Where a robot's forearm tube meets the much slimmer neck of its wrist, an adapter has to join the two, 300 a year. Lengths count from the wrist housing's port shoulder. The housing offers a flat face at 5.75 mm, a 52 mm centring bore 3.5 mm deep, and a loose hole for a 2 mm clocking pin at 28 mm radius. Its two-part clamp closes over a 64 mm lip and a 60 mm neck with 10° flanks, and ends at 11.25 mm. The tube's end lies at 14 mm. The tube is 75 mm outside and 71 mm in its bored end, 26 mm deep, with two 4 mm pin holes 12 mm from the end. A hard stop of the elbow joint bends the adapter with less than 320 N m. A 4 mm wire bundle runs through, and it all works among weld spatter.

The adapter steps from a 71 mm tube bore to a 52 mm port within a few millimetres, all of it round, so it is turned from 6061-T6. Only the shoulder's rim is painted: a coat is thicker than the pilot's 0.02 mm of play per side, and the glue and the clamp need bare metal. A 78 mm shoulder, only 2.5 mm thick, fills the space between clamp and tube and stops the tube's end.

On the wrist side a 3 mm pilot centres it, the face squares it, and a lip 3 mm thick at the neck takes the clamp. The bore there is 49 mm, which leaves the pilot a 1.5 mm wall. Inside the tube a 70.9 mm sleeve, 25 mm long, is glued and pinned. The neck under the clamp is the weakest section, and even 320 N m gives only 320,000 / 11,770 mm³ = 27 MPa there. The sleeve is hollowed to a 4 mm wall to save weight far out on the arm, and a cone joins the two bores, so the wires meet no square step between them. At the sleeve's far end a 4 mm step to the tube stays, its edge broken by 0.5 mm. Tube and sleeve are 6 mm thick together, so the 4 x 8 mm pins would reach 2 mm into the hollow, toward the wires; they must be ground to 6 mm before they are pressed in.

The part in OpenSCAD (millimetres):

```openscad
// Forearm flange.

$fn = 96;

LEAD = 0.5;   // lead-in
SLIP = 0.04;  // play of a pilot, on the diameter
BOND = 0.1;   // play of a bonded seat, on the diameter
GAP = 0.5;    // running gap
PILOT_H = 3;
PILOT_WALL = 1.5;
CLOCK_PIN_L = 6;
CLOCK_PIN_OUT = 2;
FLANK_ANGLE = 10;
FLANK = tan(FLANK_ANGLE);
FORE_SEAT = 71;
FORE_COLLAR = 14;
FORE_LAP = 25;
LAP_WALL = 4;
LAP_PIN_D = 4;
LAP_PIN_Z = 12;

// The small joint's sizes. Heights run along its axis.
front = 12;
port_d = 78;
pilot_d = 52;
neck_d = 60;
lip_d = 64;
lip_t = 3;
clock_pin = 2;
neck_end = front - GAP;
parting = neck_end / 2;

eps = 0.01;

// A point on the coned back of the seam's lip.
function flank(r) = [r, parting + lip_t - FLANK * (r - neck_d / 2)];

// The flange's half of a seam: pilot, face, lip and neck.
function flange_lip(bore) =
    let (pilot = (pilot_d - SLIP) / 2, neck = neck_d / 2, lip = lip_d / 2, tip = parting - PILOT_H)
    [
        [bore, tip],
        [pilot - LEAD, tip],
        [pilot, tip + LEAD],
        [pilot, parting],
        [lip, parting],
        flank(lip),
        flank(neck),
        [neck, neck_end]
    ];

module flange_clock_hole() {
    translate([(pilot_d + neck_d) / 4, 0, parting - eps])
        cylinder(d = clock_pin, h = CLOCK_PIN_L - CLOCK_PIN_OUT + eps);
}

module lap_holes(d, z, wall = LAP_WALL) {
    for (a = [0, 180])
        rotate(a)
            translate([d / 2, 0, z])
                rotate([0, -90, 0])
                    cylinder(d = LAP_PIN_D, h = wall + GAP);
}

// A half section (radius, height).
module forearm_flange_profile() {
    lap = (FORE_SEAT - BOND) / 2;
    bore = pilot_d / 2 - PILOT_WALL;
    lap_end = FORE_COLLAR + FORE_LAP;
    polygon(concat(flange_lip(bore), [
        [port_d / 2, neck_end],
        [port_d / 2, FORE_COLLAR - 1],
        [port_d / 2 - 1, FORE_COLLAR],
        [lap, FORE_COLLAR],
        [lap, lap_end - LEAD],
        [lap - LEAD, lap_end],
        [lap - LAP_WALL + LEAD, lap_end],
        [lap - LAP_WALL, lap_end - LEAD],
        [lap - LAP_WALL, FORE_COLLAR + 7],
        [bore, FORE_COLLAR]
    ]));
}

difference() {
    rotate_extrude($fn = 240)
        forearm_flange_profile();
    flange_clock_hole();
    lap_holes(FORE_SEAT, FORE_COLLAR + LAP_PIN_Z);
}
```
